- Large pulley of a belt drive that turns the rear axle of a solar car.
- Datum: the belt's middle plane, z positive towards the wheel.
- A flanged plastic sleeve is pressed in from the +z side. It is 6 mm long and 3.96 mm across, with a land of 4.02 mm and three ribs reaching 4.2 mm next to the flange. The flange's underside is at z = 4.
- On the other side, a loose 6 mm tube ends at z = −4.35.
- The belt is a rubber ring 1.4 mm wide and 1 mm thick, 122.5 mm round its mid-line when free. It should be stretched by 5 to 10 %.
- The motor's pulley is 3 mm across, 52.4 mm away. The reduction must be at least 3 to 1.
- Peak torque is 2.3 mN m, and the belt pulls 0.64 N in all.
- The maker's moulds have no side movements.
- 20,000 a year.

A belt groove cannot leave a mould that only opens along the axis, so this piece is turned. Beech is cheap, cuts cleanly and easily bears a 0.64 N belt pull. Groove, bore and edges are cut in one chucking, which keeps the groove true to the bore, and the piece is then parted off.

The groove's floor is 12 mm across. Taken at the belt's mid-thickness, the reduction is 13 / 4 = 3.25, and the ring stretches by 7.6 %. The floor is 1.6 mm wide for a 1.4 mm ring. The sides open to about 4.5 mm at the 15 mm rim, measured over the rounded lips, and lead a wandering ring back. The lips also spare the rubber.

A width of 8 mm puts one face on the flange at z = 4 and leaves 0.35 mm to the tube. The bore is 4 mm, with a 0.3 mm countersink on the flange side to start the sleeve.

CAD program (OpenSCAD, mm):

```openscad
// Axle pulley. z = 0 is the middle of the groove.

$fn = 96;

LEAD_IN = 0.3;
PULLEY_D = 15;
PULLEY_W = 8;
PULLEY_BORE = 4;
PULLEY_EDGE_R = 1.2;
GROOVE_D = 12;
GROOVE_FLOOR_W = 1.6;
GROOVE_MOUTH_W = 3.6;
GROOVE_LIP_R = 0.8;

eps = 0.01;

// Angle between the groove's flank and the rim
flank_a = atan2(PULLEY_D - GROOVE_D, GROOVE_MOUTH_W - GROOVE_FLOOR_W);

function arc(centre, r, from, to, steps = 24) =
    [for (i = [0:steps])
        let (a = from + (to - from) * i / steps)
        centre + r * [cos(a), sin(a)]];

// Upper half of the profile, from the groove floor to the axis
half = concat(
    [[GROOVE_D / 2, GROOVE_FLOOR_W / 2]],
    arc([PULLEY_D / 2 - GROOVE_LIP_R, GROOVE_MOUTH_W / 2 + GROOVE_LIP_R * tan(flank_a / 2)],
        GROOVE_LIP_R, -flank_a, 0),
    arc([PULLEY_D / 2 - PULLEY_EDGE_R, PULLEY_W / 2 - PULLEY_EDGE_R],
        PULLEY_EDGE_R, 0, 90),
    [[0, PULLEY_W / 2]]
);

module profile() {
    polygon(concat(
        [for (i = [len(half) - 1:-1:0]) [half[i][0], -half[i][1]]],
        half
    ));
}

module bore() {
    cylinder(d = PULLEY_BORE, h = PULLEY_W + 2 * eps, center = true);
    translate([0, 0, PULLEY_W / 2 - LEAD_IN - eps])
        cylinder(r1 = PULLEY_BORE / 2 - eps, r2 = PULLEY_BORE / 2 + LEAD_IN + eps,
                 h = LEAD_IN + 2 * eps);
}

module pulley() {
    difference() {
        rotate_extrude() profile();
        bore();
    }
}

pulley();
```
